Needed: 30,000 links a year that join a servo's crank to a drone's tilting camera head. Datum: the rear pin's centre, with the link's line running forward and sloping 26° down.

- Two parallel pins, 1.6 mm across and 1.25 mm long, 15.3 mm apart. Both cranks are 4 mm long and swing together through 90°, so the link keeps its slope.
- It is fitted last, when both pins are already in place and a wall blocks their ends. It has to go on from above, square to its length.
- Sideways room between the crank faces and the wall is 1.35 mm.
- A flat ceiling, added afterwards, passes 2.29 mm above the rear pin at its highest.
- A fixed boss, 4 mm across, surrounds the head's axle in the link's own plane. With the camera looking straight down, the link's line passes 2.83 mm above the boss's centre, measured square to the link.
- Servo stall pushes or pulls with 10.6 N along the link.
- Little play, because the picture shakes with it. No lubricant, 0 to 40 °C.

Since the wall blocks the pins' ends, closed eyes could never be fitted. Both eyes open downward instead, and their 1.3 mm mouths spring over the 1.6 mm pins. Acetal has the spring for that and runs dry on the pins. The bore is 1.66 mm, 0.06 mm of play.

An open eye bends like a hook under the rod's pull, most of all opposite its mouth. I raise the crown there by 0.3 mm, to 1.22 mm deep. The ceiling allows little more: the rear eye clears it by 0.27 mm. I estimate the eyes give way at 17 N against 10.6 N, still to be tested.

The shank is 1.4 mm wide and 1.05 mm thick, which leaves 0.3 mm of the sideways room. It can't be much wider: it clears the axle's boss by 2.83 - 2 - 0.7 = 0.13 mm. Pushed, it buckles at π² × 2,800 × 0.135 / 15.3² = 16 N, also above the stall load. The link is flat and the same all through its thickness, so a simple injection mould makes it.

The part in CadQuery (millimetres):

```python
"""Push rod. Its two eyes, at y = 0 and LINK, open downward and spring over their pins."""

import cadquery as cq

LINK = 15.3
ROD_THICK = 1.05
ROD_WIDTH = 1.4
EYE_D = 3.5
EYE_BORE = 1.66
EYE_MOUTH = 1.3
EYE_CROWN = 0.3  # deepens each eye opposite its mouth, where the rod's pull bends it


def closed(half):
    """A whole outline from its right half."""
    return [*half, *((-x, y) for x, y in reversed(half) if x)]


mouth = (
    cq.Workplane("YZ")
    .polyline(closed([(EYE_MOUTH / 2 + 0.5, -EYE_D / 2), (EYE_MOUTH / 2, -EYE_BORE / 2), (EYE_MOUTH / 2, 0)]))
    .close()
    .extrude(ROD_THICK)
)

link = (
    cq.Workplane("YZ")
    .moveTo(LINK / 2, 0)
    .rect(LINK, ROD_WIDTH)
    .extrude(ROD_THICK)
    .pushPoints([(0, EYE_CROWN / 2), (LINK, EYE_CROWN / 2)])
    .slot2D(EYE_CROWN + EYE_D, EYE_D, 90)
    .extrude(ROD_THICK)
    .pushPoints([(0, 0), (LINK, 0)])
    .circle(EYE_BORE / 2)
    .cutBlind(ROD_THICK)
    .cut(mouth)
    .cut(mouth.translate((0, LINK, 0)))
)

result = link
```
